We need a removable strip that holds the long edge of a cabinet's side pane from inside. An owner takes it off to change broken glass.

It fastens to the post face that looks into the glazed opening. Take the post's corner inside the cabinet as zero and measure outwards, towards the glass. Pilot holes for ST4.2 screws with 11 mm heads lie at 7.5 mm, at 235 and 705 mm above and below mid-height. The pane's rubber channel has its inner side at 21.9 mm and must be pressed there. It stands up to 11 mm from the post face. Glass and frame vary, so the strip needs about 1.5 mm of adjustment.

Rails above and below are 1595 mm apart. Shelf ends pass 4 mm from the post face, out to 12 mm, at mid-height and about 400 mm either side. Make 4,000 a year.

The strip has to lie on one face and press at right angles to it, which makes it an angle. I fold it from 1 mm DC01, laser cut with its holes and then powder coated.

The flange on the post is 21.4 mm wide and puts the upright leg's outer side at 21.9 mm, against the rubber. That leg is 12 mm high, so it covers the channel's full 11 mm. At 1 mm thick, the flange leaves 3 mm to the shelf ends, and the screws fall well away from the shelves.

Adjustment comes from the holes. At 7.5 mm round a 4.2 mm screw, they let the bead slide 1.65 mm each way. You push it against the rubber and then tighten, and the 11 mm heads still cover the holes.

The length is 1594 mm, 1 mm under the opening. The free corners are rounded to 2 mm for the owner's fingers.

The model, in OpenSCAD:

```openscad
/*
Side bead.

The origin lies on the post face, on the screw line at mid-height, 7.5 mm outwards from the brief's zero.
X runs along the post, Y outwards to the glass and Z away from the post face.
*/

$fn = 96;

WIDTH = 1000;
HEIGHT = 1860;
TOP_H = 15;
OVERHANG = 5;
POST_W = 35;
RAIL = 40;
LEG_H = 170;
WALL = 1; // thickness of the bead's sheet
CUT_SHORT = 1;
CORNER_R = 2;
X_OUT = WIDTH / 2 - OVERHANG;
X_IN = X_OUT - POST_W;
Z_TOP = HEIGHT - TOP_H;
Z_SILL = LEG_H + RAIL;
Z_HEAD = Z_TOP - RAIL;
OPENING = Z_HEAD - Z_SILL;
WAFER_LOOSE = 7.5;
LIP = 12;
LIP_T = 1.5;
LIP_SET = 4;
GLASS = 3;
RUBBER = 1;
FIN = 2;
SQUEEZE = 1.4;
REBATE = GLASS + 2 * (RUBBER + FIN) - SQUEEZE;
X_LIP = X_OUT - LIP_SET - LIP_T / 2;
X_PANE = X_LIP - (LIP_T + REBATE) / 2;
BEAD_EDGE = 7.5;
BEAD_TAIL = 7;
LONG_SCREWS = [-705, -235, 235, 705];

y = X_PANE - REBATE / 2 - X_IN - BEAD_EDGE;
length = OPENING - CUT_SHORT;
eps = 0.01;

function arc(centre, r, from, to, steps = $fn / 4) = [
    for (i = [0 : steps])
        let (a = from + (to - from) * i / steps)
        centre + r * [cos(a), sin(a)]
];

// Sheet bent at an inside radius of one thickness
module profile() {
    bend = [y - 2 * WALL, 2 * WALL];
    polygon(concat(
        [[-BEAD_TAIL, 0]],
        arc(bend, 2 * WALL, -90, 0),
        [[y, LIP], [y - WALL, LIP]],
        arc(bend, WALL, 0, -90),
        [[-BEAD_TAIL, WALL]]
    ));
}

// Waste outside a rounded corner, from the centre of its radius
module corner() {
    linear_extrude(WALL + 2 * eps)
        difference() {
            square(CORNER_R + eps);
            circle(CORNER_R);
        }
}

module bead() {
    difference() {
        rotate([90, 0, 90])
            linear_extrude(length, center = true)
                profile();

        for (side = [0, 1])
            mirror([side, 0, 0]) {
                translate([length / 2 - CORNER_R, CORNER_R - BEAD_TAIL, -eps])
                    mirror([0, 1, 0])
                        corner();
                translate([length / 2 - CORNER_R, y + eps, LIP - CORNER_R])
                    rotate([90, 0, 0])
                        corner();
            }
    }
}

module holes() {
    for (x = LONG_SCREWS)
        translate([x, 0, -eps])
            cylinder(d = WAFER_LOOSE, h = WALL + 2 * eps);
}

difference() {
    bead();
    holes();
}
```
